A 35 mm stepper must be held on the side of a pillar so that its belt can be tensioned. Origin: the motor's axis at mid-adjustment, on the plane of the pillar's side face. The belt runs forward.

- Motor: four M3 threads on a 26 mm square, pilot 22 x 2, shaft 22 long and flat from 7 mm out to its end.
- The pulley reaches from the pillar's plane to 15 beyond it. Its M3 set screw, 3 beyond the plane, must meet the flat.
- Pillar face: from 20.5 ahead of the axis to 10.75 behind, and from 23 to 51 below. M3 threads 10 ahead and 1.5 behind, at 30 and 41 below.
- Adjustment 2 mm either way, fine enough to set 17 N of total belt pull, then locked.
- From 13 behind the axis lies a circuit board; its connectors reach up to 35 below the axis.
- 300 a year, in a dry housing.

The plate's thickness follows from the shaft. With 7 mm between motor and pillar plane, the flat starts exactly at that plane and the shaft ends 15 mm beyond it, so it fills the pulley and the set screw lands on the flat. A bent sheet would not give that thickness or a true bore, so I mill the plate from 6061.

A 22.1 mm bore centres the motor. Its four screws are countersunk and lie flush on the pillar's side.

Four slots, 3.4 mm wide with 4 mm between end centres, let the plate slide 2 mm either way. Pulling a motor back by hand is too coarse for 17 N, so a lug 8 mm high reaches behind the pillar. An M3 screw through it pushes on the pillar's rear face and draws the plate back.

The lug's underside is 33 mm below the axis, 2 mm over the connectors. Below it the plate ends 8 mm behind the axis, ahead of the board, with a 7 mm radius in the step.

CAD program (build123d, mm):

```python
"""Y motor plate. Drawn flat, about the motor's axis, the motor underneath: its face is z = 0, the pillar's plane z = 7; x points back and y up. It slides on the pillar to tension the belt."""

from collections import namedtuple
from build123d import *

PITCH = {2: 0.4, 3: 0.5, 4: 0.7}
CLEAR = {2: 2.4, 3: 3.4, 4: 4.5}
COUNTERSINK = 6.72  # ISO 10642 M3
LEAD_IN = 0.5
Motor = namedtuple("Motor", "side length holes deep shaft front rear corner")
Y_MOTOR = Motor(35, 34, 26, 4, 22, 7, 8, 4)  # NEMA 14
PILOT_BORE = 22.1


def grid(u, v, du, dv):
    return [(u + i * du / 2, v + j * dv / 2) for i in (-1, 1) for j in (-1, 1)]


TAKE_UP = 2
Y_MOTOR_Y = 22
Y_BELT_Z = 23
PLATE_T, PLATE_FOOT, PLATE_FOOT_REAR, PLATE_CORNER, PLATE_HOLLOW = 7, -23, 30, 3, 7
JACK_X = 4
JACK_Z = -6
JACK_LUG = 8
JACK_LUG_T = 4.5
PLATE_SCREWS = grid(17.75, -12.5, 11.5, 11)
Y_MOTOR_SCREWS = grid(0, 0, Y_MOTOR.holes, Y_MOTOR.holes)
UP = (0, 0, 1)
DOWN = (0, 0, -1)
RIGHT = (1, 0, 0)
UNDER = (Align.CENTER, Align.CENTER, Align.MAX)


def facing(point, out):
    return Plane(point, z_dir=out).location


def between(us, vs, r=0, mode=Mode.ADD):
    """A rectangle in the open sketch, from edge to edge."""
    with Locations((sum(us) / 2, sum(vs) / 2)):
        if r:
            RectangleRounded(us[1] - us[0], vs[1] - vs[0], r, mode=mode)
        else:
            Rectangle(us[1] - us[0], vs[1] - vs[0], mode=mode)


def corners(sketch, *points):
    return [sketch.vertices().sort_by_distance(p)[0] for p in points]


def drill(places, out, d, depth):
    with Locations(*[facing(p, out) for p in places]):
        Cylinder(d / 2, depth, align=UNDER, mode=Mode.SUBTRACT)


def tap(places, out, m, length, through=False):
    """Tapped holes; a blind one is drilled three pitches deeper than its thread."""
    drill(places, out, m, length)
    if not through:
        drill(places, out, m - PITCH[m], length + 3 * PITCH[m])


def countersink(places, out, d, mouth, depth):
    drill(places, out, d, depth)
    with Locations(*[facing(p, out) for p in places]):
        Cone(d / 2, mouth / 2, (mouth - d) / 2, align=UNDER, mode=Mode.SUBTRACT)


def pilot_bore(place, out, depth):
    """It centres a motor, which enters from this side."""
    countersink([place], out, PILOT_BORE, PILOT_BORE + 2 * LEAD_IN, depth)


PLATE_SLOTS = [(y - Y_MOTOR_Y, z - Y_BELT_Z) for y, z in PLATE_SCREWS]
JACK_HOLE = (Y_MOTOR.side / 2, JACK_Z - Y_BELT_Z, PLATE_T + JACK_X)

half, foot, rear, step = Y_MOTOR.side / 2, PLATE_FOOT - Y_BELT_Z, PLATE_FOOT_REAR - Y_MOTOR_Y, JACK_HOLE[1] - JACK_LUG / 2
with BuildPart() as plate:
    with BuildSketch() as outline:
        Polygon((-half, half), (-half, foot), (rear, foot), (rear, step), (half, step), (half, half), align=None)
        fillet(outline.vertices() - corners(outline, (rear, step), (half, step)), PLATE_CORNER)
        fillet(corners(outline, (rear, step)), PLATE_HOLLOW)
        with Locations(*PLATE_SLOTS):
            SlotCenterToCenter(2 * TAKE_UP, CLEAR[3], mode=Mode.SUBTRACT)
    extrude(amount=PLATE_T)
    with BuildSketch(Plane.XY.offset(PLATE_T)):  # the lug reaches behind the pillar
        between((half - JACK_LUG_T, half), (step, step + JACK_LUG))
    extrude(amount=JACK_LUG)
    pilot_bore((0, 0, 0), DOWN, PLATE_T)
    countersink([(u, v, PLATE_T) for u, v in Y_MOTOR_SCREWS], UP, CLEAR[3], COUNTERSINK, PLATE_T)
    tap([JACK_HOLE], RIGHT, 3, JACK_LUG_T, through=True)

result = plate.part
```
